- Pivot of a slow hinge that works for hours a day, in a home machine that is wiped with disinfectant.
- It runs in two flanged polymer bushes, 10 mm bore and 7 mm long, pushed in from opposite sides. The outer faces of their 18 mm flanges are 18 mm apart.
- It must hold the two hinge halves together with little side play, yet never squeeze them, and come apart for new bushes.
- Far side: a 15 × 1.2 mm washer and an M5 × 10 button-head screw.
- Room beyond each flange: 7.5 mm deep and 26 mm across, under a cap.
- Load: 400 N across the pin, passing from one half to the other.
- Yearly need: 2,000.

The play has to come from the part, not from how hard someone tightens the screw. So the shank is 18.2 mm long against 18 mm of bushes: the washer seats on the pin's end and always leaves 0.2 mm.

The shank is 9.96 mm for a running fit in the bushes. A 17 × 3 mm head covers most of the flange and stays well inside the cap. A slot 2 mm wide and 1.2 mm deep lets a screwdriver hold the pin while the M5 screw goes in. The thread is 11 mm deep, more than the 8.8 mm the screw reaches.

With about 5 mm from each bush's middle to the joint plane, 400 N bends the drilled section with 2 N m, only 22 MPa. Strength doesn't choose the steel, then. I turn it from 303 stainless because it cuts freely and needs no plating that could wear off in the bushes.

The model, in CadQuery:

```python
"""Knee pin."""

import cadquery as cq

PITCH = {2: 0.4, 3: 0.5, 4: 0.7, 5: 0.8, 6: 1, 8: 1.25, 12: 1.5}
KNEE_BOSS_H = 8
KNEE_PIN_D = 10
KNEE_PIN_HEAD = (17, 3)
KNEE_PIN_SLOT = (2, 1.2)

KNEE_FLANGE = KNEE_BOSS_H + 1
KNEE_PIN_L = 2 * KNEE_FLANGE + 0.2
KNEE_PIN_BORE = (5, 11)  # thread, depth

bore_d, bore_depth = KNEE_PIN_BORE

head = cq.Workplane("XY").circle(KNEE_PIN_HEAD[0] / 2).extrude(KNEE_PIN_HEAD[1])
shank = cq.Workplane("XY").circle((KNEE_PIN_D - 0.04) / 2).extrude(-KNEE_PIN_L)
pin = head.union(shank).faces("<Z or >Z").edges().chamfer(0.4)

# A blind thread has its core hole three pitches deeper.
pin = (
    pin.faces("<Z")
    .workplane()
    .hole(bore_d, bore_depth)
    .faces("<Z")
    .workplane()
    .hole(bore_d - PITCH[bore_d], bore_depth + 3 * PITCH[bore_d])
)

pin = (
    pin.faces(">Z")
    .workplane()
    .rect(KNEE_PIN_HEAD[0], KNEE_PIN_SLOT[0])
    .cutBlind(-KNEE_PIN_SLOT[1])
)

result = pin
```
